Hoses reach the head of a telescopic boom through an energy chain 98 wide and 30 high. It needs a tray at each end, 120 a year in total, and I would like a single design.

The lower tray lies on the fixed section and supports the chain's resting run, 1,020 long with its end bracket, of which the last 50 may overhang; the chain is screwed down at the tray's front end. The upper tray travels with the inner section. The chain is screwed to its rear end, and the hoses lie in it for 1 m on their way to the head. It is held only along the last 140 of one side at the front, the rest hangs free. Reckon with 5 kg of hoses, and 5 kg more from the chain at the rear end.

The chain's end bracket has M6 threads in its sides, at mid height, 15 and 45 from its end. Screws must go in from the side away from the boom. Rain must not rot the tray.

A folded U in 2 mm S235 sheet does this with two bends and no tooling. At 104 mm outside it is 100 inside, which gives the chain 2 mm of freedom. The length is 1,000 mm, which lets 20 mm of the resting run overhang and carries the hoses for their full metre.

The upper tray decides the stiffness. It hangs 860 mm free, reckoned with all 7.8 kg of tray and hoses, and 5 kg of chain at its end. The moment is 7.8 × 9.81 × 0.43 + 5 × 9.81 × 0.86 = 75 N·m. Walls 40 mm high give a section modulus of about 1,750 mm³, so 43 MPa, and a droop of around 1.5 mm. They also rise 8 mm above the chain and keep the hoses in.

The chain is fixed at the front of one tray and the rear of the other. I put a pair of 6.6 mm holes at both ends of the outer wall, 15 and 45 mm from where the bracket starts and 17 mm up, level with the bracket's threads. Either tray then fits either place. Powder coat protects it.

CAD program (OpenSCAD, mm):

```openscad
// Long hose tray.

$fn = 96;

CHAIN_H = 30;
CHAIN_END = 60;
CHAIN_SCREWS = [15, 45];
TROUGH = [1000, 104, 40];
TROUGH_T = 2;
CLEAR_M6 = 6.6;
BEND_R = 2;  // inside radius of the bends
eps = 0.01;

length = TROUGH[0];
width = TROUGH[1];
height = TROUGH[2];

// A rectangle from the origin with its two lower corners rounded.
module round_bottom(w, h, r) {
    hull() {
        for (x = [r, w - r])
            translate([x, r]) circle(r);
        translate([0, r]) square([w, h - r]);
    }
}

// The section of the bent sheet, open at the top.
module folded(thickness, radius) {
    difference() {
        round_bottom(width, height, radius + thickness);
        translate([thickness, thickness])
            round_bottom(width - 2 * thickness, height - thickness + eps, radius);
    }
}

// For the screws of chain ends that start there, in a wall at y.
module chain_holes(starts, y, z) {
    for (start = starts, u = CHAIN_SCREWS)
        translate([start + u, y - 5, z])
            rotate([-90, 0, 0])
                cylinder(d = CLEAR_M6, h = 10);
}

difference() {
    rotate([90, 0, 90])
        linear_extrude(length)
            folded(TROUGH_T, BEND_R);
    chain_holes([0, length - CHAIN_END], width, TROUGH_T + CHAIN_H / 2);
}
```
